Each half of a model glider's wing slides onto two prongs near its front, and something near the rear must fix its angle to the pod. Take the root face as y 0, positive into the wing, and the chord plane there as z 0. The pod has a hole 2.2 wide and 9.5 deep, from z 0.5 to 3.5, 74 mm behind the prongs' middle. The wing, made of foam whose walls need about 3 mm to fill, reaches there from z -0.7 to 6.5 at the root face, and rises outward at 4 degrees, or 1 mm in 15. Lift of 6.6 N acts 8 mm behind the prongs, which leaves about 0.7 N here, up or down. The wing goes on and off at every outing. Two per glider make 20,000 a year.

At 74 mm from the prongs, 0.1 mm of play a side is less than 0.1 degree of wing angle, so a small plain peg does the job. It is moulded in nylon, which takes repeated plugging.

The peg is 2 mm thick. Nine millimetres stand out into the pod, 2.8 high, with the last 1.5 mm tapered to find the hole. At the root face the load gives 0.7 x 9 = 6.3 N mm, or 2.4 MPa.

Fifteen millimetres are glued into the wing. Under the peg only 1.3 mm of foam would remain, too little to mould, so the wing's slot can open downward and the peg deepen to fill it almost to the skin. That step also forms a shoulder at the root face. Were only the first 5 mm deepened, with a tail 2 mm high beyond them, the rising wing would leave only 1.8 to 1.1 mm of foam under this tail, which is too little to mould as well. So the peg is deep for all 15 mm, its underside rising from z -0.6 at the root face to 0.45 at its end. The wing's designer is asked to open the slot downward for all 15 mm, 2.1 wide and up to z 3.4.

CAD program (build123d, mm):

```python
"""Root peg. Lies in the y-z plane with its shoulder on y = 0."""

from build123d import *

ROOT_Y = 26
PEG_T = 2
PEG_Y = (17, 41)
PEG_Z = (-0.6, 0.6, 3.4)


def outline(points, radius=0):
    """A face on z = 0 through points; radius rounds all corners, or each by its own."""
    face = Face(Wire.make_polygon(points))
    for point, r in zip(points, radius if isinstance(radius, tuple) else [radius] * len(points)):
        if r:
            face = face.fillet_2d(r, [face.vertices().sort_by_distance(point)[0]])
    return face if face.normal_at().Z > 0 else -face


tip, tail = (y - ROOT_Y for y in PEG_Y)
under, low, high = PEG_Z
with BuildPart() as peg:
    # inside the wing the underside rises with the skin, at 4 degrees
    points = [(tip, low + 0.6), (tip + 1.5, low), (0, low), (0, under), (tail, under + 1.05), (tail, high), (tip + 1.5, high), (tip, high - 0.6)]
    extrude(Plane.YZ * outline(points), PEG_T / 2, both=True)

result = peg.part
```
